Holding a motor and a pump shaft's lower bearing at a true 25.3 mm is this part's job, inside the sealed unit of a pool robot, above its battery. From the pump axis, x toward the motor, and the cover's three bosses for 2.9 mm screws that it seats up against (radius 39, at 70°, 180° and 290°): 3 mm pegs stand at y ±26 and end 2.6 mm below the seat, the 14 x 5 mm bearing spans 2 mm below to 3 mm above the seat, and the cover's bore is 92 mm. The shaft's 39 mm gear turns 3.5 mm above the seat. The 225 g motor, 36 mm across, hangs below with a 13 mm pilot and two M3 holes 25 mm apart across x, gives 0.035 N m both ways and reaches about 76 °C; a 1.6 mm circuit board stands at x = -27.8, its loose top edge 4 mm below the seat and up to 1.1 mm out of line; 30,000 a year.

The centre distance has to hold beside a warm motor, so this is moulded in PBT with 30 % glass, which stays stiff at that heat and swells little. It is a 3 mm disc, 91.6 mm across.

One peg enters a round hole with 0.04 mm of play, the other a slot along y. Together they fix position and angle without binding if the pegs' spacing varies. The motor's pilot sits in a 13.1 mm bore, and its screw holes are wider at 3.4 mm, so the pilot alone centres it.

The bearing sits in a raised ring. Its seat is closed below, so that nothing drips through the bearing onto the battery. A leak that spreads over the plate can still run down the slot, which is 0.5 mm open at each end of its peg and lies above the battery. A 1 mm floor under the plate must close the slot; the peg ends 0.4 mm above the plate's underside, so it stays clear.

Two jaws under the plate catch the board's top edge blind, as the unit is closed. They open to 6.4 mm at the mouth, which forgives 2.4 mm to either side, more than the 1.1 mm expected, and narrow to 1.9 mm. A pad between them stops the board from rising.

CAD program (build123d, mm):

```python
"""Gear plate. Z counts from the ground under the robot; the seat against the cover's bosses is at Z = 97."""

import math
from build123d import *

DRAFT = 1
CAN_Z = 22
CAN_WALL = 3
PLATE_Z, PLATE_T, PLATE_R, PLATE_SCREW_R, PLATE_ANGLES = 94, 3, 45.8, 39, (70, 180, 290)
DOWEL_D, DOWEL_Y, DOWEL_PLAY = 3, 26, 0.04  # two pegs of the cover set the gear plate, one in a hole and one in a slot
BEARING_D = 14
BEARING_W = 5
LOWER_BEARING_Z = 95
BOARD = (60, 68, 1.6)
BOARD_X = -27
JAW_H = 4.5
JAW_MOUTH = 6.4
INSIDE_Z = CAN_Z + CAN_WALL
MODULE = 0.7
PINION_TEETH = 18
GEAR_TEETH = 54
MOTOR_X = MODULE * (PINION_TEETH + GEAR_TEETH) / 2 + 0.1  # with room for the gear to swell when warm
MOTOR_PILOT = 13
MOTOR_HOLES = 25
CLEAR = 3.2


def turned(profile):
    """A solid of revolution about Z, from its (radius, height) outline."""
    return Solid.revolve(Face(Wire.make_polygon([(r, 0, z) for r, z in profile])), 360, Axis.Z)


def post(d, z0, z1, draft=DRAFT):
    """A round post or hole that is d across at z0 and narrows toward z1."""
    return turned([(0, z0), (d / 2, z0), (d / 2 - abs(z1 - z0) * math.tan(math.radians(draft)), z1), (0, z1)])


def block(x, y, z0, z1, corner=0.0, draft=DRAFT):
    """A rib, pad or pocket that is x by y at z0 and narrows toward z1."""
    way = math.copysign(1, z1 - z0)
    base = Face.make_rect(x, y, Plane((0, 0, z0), x_dir=(1, 0, 0), z_dir=(0, 0, way)))
    base = base.fillet_2d(corner, base.vertices()) if corner else base
    return Solid.extrude_taper(base, (0, 0, z1 - z0), draft) if draft else Solid.extrude(base, (0, 0, z1 - z0))


def along(points, y0, y1):
    """An (x, z) outline drawn out from y0 to y1."""
    return Solid.extrude(Face(Wire.make_polygon([(x, y0, z) for x, z in points])), (0, y1 - y0, 0))


def circle_of(radius, angles):
    return [Rot(0, 0, angle) * Pos(radius, 0, 0) for angle in angles]


def both(place=Pos()):
    """A place and its twin, half a turn about Z."""
    return [place, Rot(0, 0, 180) * place]


DOWELS = [(0, side * DOWEL_Y) for side in (1, -1)]
MOTOR_SCREWS = [(MOTOR_X, side * MOTOR_HOLES / 2) for side in (-1, 1)]
BOARD_MIDDLE = BOARD_X - BOARD[2] / 2

top, seat, floor, mouth = PLATE_Z + PLATE_T, BEARING_D / 2 + 0.02, LOWER_BEARING_Z - 0.1, LOWER_BEARING_Z + BEARING_W
with BuildPart() as plate:
    add(turned([(0, PLATE_Z), (PLATE_R, PLATE_Z), (PLATE_R, top - 0.5), (PLATE_R - 0.5, top), (0, top)]))
    # The lower bearing's seat is blind, so that nothing drips through it onto the battery.
    add([post(BEARING_D + 4.5, top, mouth), post(BEARING_D + 0.2, PLATE_Z, PLATE_Z - 1.5, 10)])
    add(turned([(0, floor - 0.6), (5.4, floor - 0.6), (5.5, floor), (seat, floor), (seat, mouth - 0.5), (seat + 0.5, mouth), (0, mouth)]), mode=Mode.SUBTRACT)
    with BuildSketch(Plane.XY.offset(PLATE_Z)):
        with Locations(DOWELS[0]):
            Circle((DOWEL_D + DOWEL_PLAY) / 2)
        with Locations(DOWELS[1]):
            SlotCenterToCenter(1, DOWEL_D + DOWEL_PLAY, 90)
    extrude(amount=PLATE_T, mode=Mode.SUBTRACT)
    with Locations((MOTOR_X, 0)):
        add(turned([(0, PLATE_Z), (MOTOR_PILOT / 2 + 0.45, PLATE_Z), (MOTOR_PILOT / 2 + 0.05, PLATE_Z + 0.4), (MOTOR_PILOT / 2 + 0.05, top), (0, top)]), mode=Mode.SUBTRACT)
    with Locations(MOTOR_SCREWS, circle_of(PLATE_SCREW_R, PLATE_ANGLES)):
        add(post(CLEAR + 0.2, PLATE_Z, top, 0), mode=Mode.SUBTRACT)
    # Two flared jaws catch the board's upper edge within 2.4 to either side; its guides let it lean 1.1.
    grip, flare = BOARD[2] / 2 + 0.15, JAW_MOUTH / 2
    jaw = [(grip, PLATE_Z), (grip + 0.05, PLATE_Z - 1.6), (flare, PLATE_Z - JAW_H), (flare + 0.6, PLATE_Z - JAW_H), (flare + 0.7, PLATE_Z)]
    with Locations([Pos(BOARD_MIDDLE) * place for place in both()]):
        add(along(jaw, -8, 8) & block(20, 14, PLATE_Z, PLATE_Z - JAW_H))
    with Locations((BOARD_MIDDLE, 0)):
        add(block(3, 12, PLATE_Z, INSIDE_Z + BOARD[1] + 0.6))

result = plate.part
```
